This piece closes the back of a servo motor and carries the rear bearing, power connector and encoder. Depths run back from the stator's end face; x, y start at the axis, y toward the connector and x to the right as seen from the stator.

- Stator: 126 mm square, corners hollowed to 40.5. Four M6 screws at (33, 56) and quarter turns, reaching 20 deep, 5 kN each. Two 4 mm slotted spring pins at ±(-21.6, 57), 8 deep. Winding 111.2 across, wires to depth 18.
- Bearing: 47 x 14, from 7.5 to 21.5, free to slide; spring behind it, 3 mm high, 150 N. Radial load 275 N.
- Connector: flat at y = 63, centre x = 8, depth 17.5; M3 on a 22.6 square, 16 mm lead hole lined by a rubber bush, whose collar needs a 17.5 mm recess 1.2 deep.
- Encoder: face at 39.5, 44 mm pilot 3 long; M4 on a 90 circle at 45°; 3 mm dowel at (25, 0); a 15 mm coupling on the axis joins it to the shaft.
- Sensor plug: 7 x 4.5 slot at (0, -31.5). Earth screw: M4 at (-13, 40).

Coolant splash, 100 °C. Yearly need: 20,000.

Three sides need machining and the rest is a thin shell full of bosses, which suits a die casting in A380. Walls and rear floor are about 4 mm.

The bearing hub stands up from the floor inside the ring of coil heads. Its seat is 47.02 mm, so the outer ring can slide under the spring, and it runs 18 mm deep to the spring's shoulder. Ribs carry the hub's load to the corners.

The tie screws pull 5 kN each in aluminium, so their threads are 21.5 mm deep, in bosses along the walls. The sides curve inward toward the back, but a 62 mm wide pad stays at full height to seat the connector.

The rear face and the 44 mm pilot bore are turned, because they centre and square the encoder. The earth screw gets a spot face that stays bare, for contact.

The model, in CadQuery:

```python
"""Rear shield.

z runs forward along the shaft, with 0 at the motor's mounting face: the stator's end face is at z = -130.5, and a depth d is at z = -130.5 - d.
"""

import math
import cadquery as cq

HALF = 63  # shaft height
NOTCH, NOTCH_R = 40.5, 10  # the hollowed corners
Z_STACK = -40.5
STACK = 90
Z_STACK_END = Z_STACK - STACK
Z_BACK, Z_END = -170, -213
STOCK, DRAFT, LEAD = 0.5, 1.5, 0.5  # machining stock and draft of the castings, lead-in chamfers
PIN_DRAFT = 2  # of the pins that core holes
ROOM_R = 56.3  # round the coil heads
TIE_AT = (33, 56)
SPOT_FACE_D = 11
DOWEL_AT = (-21.6, 57)
DOWEL_D = 4
PITCH = {2.5: 0.45, 3: 0.5, 4: 0.7, 6: 1, 8: 1.25}
TAP_DRILL = {2.5: 2.05, 3: 2.5, 4: 3.3, 6: 5, 8: 6.8}
POINT = 140  # of the drills
FLANGE_DIAGONAL = 155.6
WALL, RIB = 4, 3
REAR_SECTIONS = [(0, 0, 0, 4), (10, 0.3, 0.2, 4), (20, 0.85, 0.4, 4.1), (30, 2.1, 0.6, 4.3), (40.5, 4.5, 0.85, 4.6)]  # depth, inset of side and hollow, edge radius
ROOM_TAPER, TIE_BOSS_D, DOWEL_BOSS_D, FOOT_RIB = (2.8, 1), 11.5, 8, 7  # at the rear wall
BACK_CORE_AT, BACK_CORE_D, BACK_CORE_DEPTH = (32, 53.6), 5.5, 14  # behind the tie screws
PAD_W, Z_PAD_END = 62, -166.5
CONNECTOR_X, CONNECTOR_Z, LEAD_HOLE, FOOT_HOLES, FOOT_TAP = 8, -148, 16, 22.6, 5.3
REAR_HUB_R, Z_REAR_HUB, Z_SPRING_SEAT, REAR_WEB, REAR_WEB_BORE = 27.5, -137, -155, 3, 34
BUSH_COLLAR_D = 17.5
BUSH_COLLAR_H = 1.2
PILOT_D = 44
PILOT_H = 3
TIE_TAP, REAR_DOWEL_DEPTH, COVER_TAP = 21.5, 8, 10.5
CLOCK_PIN_AT, CLOCK_PIN, CLOCK_PIN_SEAT, CLOCK_PIN_DEPTH = (25, 0), (3, 12), 2.98, 5.5  # clocks the encoder before its coupling and contacts meet
BOSS_D, Z_BOSS = 9, -154
EARTH_AT = (-13, 40)
Z_EARTH = -157
EARTH_TAP = 8
SENSOR_Y, SENSOR_SLOT = -31.5, (7, 4.5)  # seats the plug of the winding sensor
STACK_DOWEL_HOLE = 4.1
INSULATOR_R = 55.6
REAR_BEARING = (20, 47, 14, 28.6)
COVER_CIRCLE = 90


def slope(angle):
    return math.tan(math.radians(angle))


def polar(r, angle):
    return r * math.cos(math.radians(angle)), r * math.sin(math.radians(angle))


def pinwheel(x, y):
    """A place and its three repeats, a quarter turn apart."""
    return [(x, y), (-y, x), (-x, -y), (y, -x)]


TIES = pinwheel(*TIE_AT)
DOWELS = pinwheel(*DOWEL_AT)[::2]
COVER_SCREWS = pinwheel(*polar(COVER_CIRCLE / 2, 45))
FOOT_SCREWS = pinwheel(FOOT_HOLES / 2, FOOT_HOLES / 2)


def level(z, down=False):
    """A workplane on the level z; down turns it over about x, for work from the rear."""
    return cq.Workplane(cq.Plane((0, 0, z), (1, 0, 0), (0, 0, -1 if down else 1)))


def turned(points):
    """A round piece from its half section through (r, z), or (r, z, corner radius)."""
    corners = [p[:2] for p in points]
    sketch = cq.Sketch().polygon(corners + corners[:1])
    for r, z, radius in (p for p in points if len(p) == 3):
        sketch = sketch.reset().vertices(cq.selectors.NearestToPointSelector((r, z, 0))).fillet(radius)
    return cq.Workplane("XZ").placeSketch(sketch.reset()).revolve(360, (0, 0, 0), (0, 1, 0))


def rounded_rects(places, width, height, radius):
    return cq.Sketch().push(places).rect(width, height).reset().vertices().fillet(radius).reset()


def point_length(d):
    return d / 2 / slope(POINT / 2)


def drill_depth(d, tap_depth):
    return tap_depth + 1.6 * PITCH[d]


def stepped_hole(d, depth, core_d, core_depth):
    """A drilled hole, widened to d down to depth."""
    return turned([(0, 0), (d / 2, 0), (d / 2, -depth), (core_d / 2, -depth),
                   (core_d / 2, -core_depth), (0, -core_depth - point_length(core_d))])


def tapped_hole(d, depth):
    return stepped_hole(d, depth, TAP_DRILL[d], drill_depth(d, depth))


def holes(workplane, places, hole):
    """Copies of a hole at places on a workplane."""
    return workplane.pushPoints(places).eachpoint(lambda loc: hole.val().moved(loc), True)


def core_pins(places, d, z, length):
    """Tapered pins of a die, d across on the level z; a negative length points to the rear."""
    return level(z).pushPoints(places).circle(d / 2).extrude(length, taper=PIN_DRAFT)


def frame_outline(z, half, notch, edge, notch_r=NOTCH_R):
    """The cross-shaped section of the body on the level z."""
    quarters = zip(pinwheel(half, notch), pinwheel(notch, notch), pinwheel(notch, half))
    points = [cq.Vector(x, y, 0) for quarter in quarters for x, y in quarter]
    face = cq.Face.makeFromWires(cq.Wire.makePolygon(points, close=True))
    face = face.fillet2D(notch_r, [v for v in face.Vertices() if max(abs(v.X), abs(v.Y)) < half - 3])
    face = face.fillet2D(edge, [v for v in face.Vertices() if max(abs(v.X), abs(v.Y)) > half - 3])
    return face.outerWire().moved(cq.Location(cq.Vector(0, 0, z)))


def inside(path, z_free):
    """All that lies within a bored path."""
    return turned([(0, z_free), (path[0][0], z_free), *path, (0, path[-1][1])])


def rear_room():
    """The hollow of the rear shield, less the bosses that run along its walls."""
    z_front, z_floor = Z_STACK_END + STOCK, Z_BACK + WALL
    height = z_front - z_floor + 1
    sections = [
        frame_outline(z, HALF - WALL - side, NOTCH - WALL - hollow, 2.5, NOTCH_R + WALL)
        for z, side, hollow in ((z_front, 0, 0), (z_floor, *ROOM_TAPER))
    ]
    foot_ribs = [(CONNECTOR_X + side * FOOT_HOLES / 2, INSULATOR_R - 0.35 + 12 / 2) for side in (1, -1)]
    return (
        cq.Workplane(obj=cq.Solid.makeLoft(sections, True))
        .edges("<Z").fillet(1.5)
        .cut(level(z_floor - 1).pushPoints(TIES).circle(TIE_BOSS_D / 2).extrude(height, taper=1))
        .cut(level(z_floor - 1).pushPoints(DOWELS).circle(DOWEL_BOSS_D / 2).extrude(height, taper=1))
        .cut(level(z_floor - 1).placeSketch(rounded_rects(foot_ribs, FOOT_RIB, 12, 2.5)).extrude(height, taper=1))
        .cut(core_pins(pinwheel(*BACK_CORE_AT), BACK_CORE_D + 2 * 2.2, z_floor - 1, BACK_CORE_DEPTH - 1))
    )


def rear_shield_casting():
    z_front, z_rear, z_floor = Z_STACK_END + STOCK, Z_BACK - STOCK, Z_BACK + WALL
    seat_r, pilot_r, web_r = REAR_BEARING[1] / 2 - STOCK, PILOT_D / 2 - STOCK, REAR_WEB_BORE / 2
    z_hub, z_web = Z_REAR_HUB + STOCK, Z_SPRING_SEAT - REAR_WEB
    sections = [frame_outline(z_front - depth, HALF - side, NOTCH - hollow, edge) for depth, side, hollow, edge in REAR_SECTIONS]
    casting = cq.Workplane(obj=cq.Solid.makeLoft(sections))
    # Connector pad
    pad = rounded_rects([(0, HALF + 1 - 12 / 2)], PAD_W + 1.5, 12, 1.5)
    casting = casting.union(level(z_front).placeSketch(pad).extrude(Z_PAD_END - z_front, taper=1))
    casting = casting.cut(rear_room())
    # Bearing hub, with ribs to the corners and bosses on the rear wall
    casting = (
        casting
        .union(turned([(0, z_hub), (REAR_HUB_R - 0.5, z_hub), (REAR_HUB_R + 0.3, z_floor + 1, 1), (REAR_HUB_R + 1.3, z_floor), (0, z_floor)]))
        .union(
            level(z_floor - 1)
            .polarArray(REAR_HUB_R - 2, 45, 360, 4)
            .rect(ROOM_R - REAR_HUB_R + 5, RIB + 0.5, centered=(False, True))
            .extrude(Z_BOSS - z_floor - 1, taper=2)
        )
        .union(level(z_floor - 1).pushPoints(COVER_SCREWS).circle(BOSS_D / 2).extrude(Z_BOSS - z_floor + 1, taper=DRAFT))
        .union(level(z_floor - 1).pushPoints([EARTH_AT]).circle(BOSS_D / 2).extrude(Z_EARTH + STOCK - z_floor + 1, taper=DRAFT))
        .cut(turned([(0, z_hub), (seat_r + 0.2, z_hub), (seat_r - 0.5, Z_SPRING_SEAT + STOCK, 0.8), (web_r + 0.2, Z_SPRING_SEAT + STOCK),
                     (web_r, z_web), (pilot_r - 0.5, z_web, 1), (pilot_r + 0.1, z_rear), (0, z_rear)]))
    )
    # Cored leads for the holes
    return (
        casting
        .cut(core_pins(TIES, TAP_DRILL[6] - 0.2, z_front, -3.5 * TAP_DRILL[6]))
        .cut(core_pins(pinwheel(*BACK_CORE_AT), BACK_CORE_D, z_rear, BACK_CORE_DEPTH))
        .cut(core_pins(COVER_SCREWS, TAP_DRILL[4] - 0.2, z_rear, 2.5 * TAP_DRILL[4]))
    )


def rear_shield_cuts():
    """Bearing seat from the front, encoder pilot from the rear."""
    seat, pilot, z = REAR_BEARING[1] / 2 + 0.01, PILOT_D / 2, Z_BACK + PILOT_H + 1
    return ([(REAR_HUB_R + 1, Z_REAR_HUB), (seat + LEAD, Z_REAR_HUB), (seat, Z_REAR_HUB - LEAD), (seat, Z_SPRING_SEAT), (REAR_WEB_BORE / 2 - 1, Z_SPRING_SEAT)],
            [(FLANGE_DIAGONAL / 2, Z_BACK), (pilot + LEAD, Z_BACK), (pilot, Z_BACK + LEAD), (pilot, z), (pilot - 1, z + 1)])


PAD = cq.Plane((CONNECTOR_X, HALF, CONNECTOR_Z), (0, 0, 1), (0, 1, 0))

# Faced at the stator's end and on the connector pad
shield = rear_shield_casting().intersect(
    cq.Workplane("XY", origin=(0, -HALF, Z_END))
    .box(4 * HALF, 4 * HALF, Z_STACK_END - Z_END, centered=(True, True, False))
)
for path, z_free in zip(rear_shield_cuts(), (Z_STACK_END, Z_END)):
    shield = shield.cut(inside(path, z_free))

dowel_hole = stepped_hole(STACK_DOWEL_HOLE, REAR_DOWEL_DEPTH, DOWEL_D - 0.2, REAR_DOWEL_DEPTH + 0.5)
clock_pin_hole = stepped_hole(CLOCK_PIN_SEAT, CLOCK_PIN_DEPTH, CLOCK_PIN[0] - 0.2, CLOCK_PIN_DEPTH + 0.5)

shield = (
    shield
    .cut(holes(level(Z_STACK_END), TIES, tapped_hole(6, TIE_TAP)))
    .cut(holes(level(Z_STACK_END), DOWELS, dowel_hole))
    .cut(level(Z_EARTH).pushPoints([EARTH_AT]).circle(SPOT_FACE_D / 2).extrude(2 * STOCK))
    .cut(holes(level(Z_EARTH), [EARTH_AT], tapped_hole(4, EARTH_TAP)))
    .cut(holes(level(Z_BACK, down=True), COVER_SCREWS, tapped_hole(4, COVER_TAP)))
    .cut(holes(level(Z_BACK, down=True), [CLOCK_PIN_AT], clock_pin_hole))
    .cut(level(Z_BACK).pushPoints([(0, SENSOR_Y)]).slot2D(*SENSOR_SLOT).extrude(WALL + 1))
    .copyWorkplane(cq.Workplane(PAD))
    .cboreHole(LEAD_HOLE, BUSH_COLLAR_D, BUSH_COLLAR_H, 13)
    .cut(holes(cq.Workplane(PAD), FOOT_SCREWS, tapped_hole(3, FOOT_TAP)))
)

result = shield
```
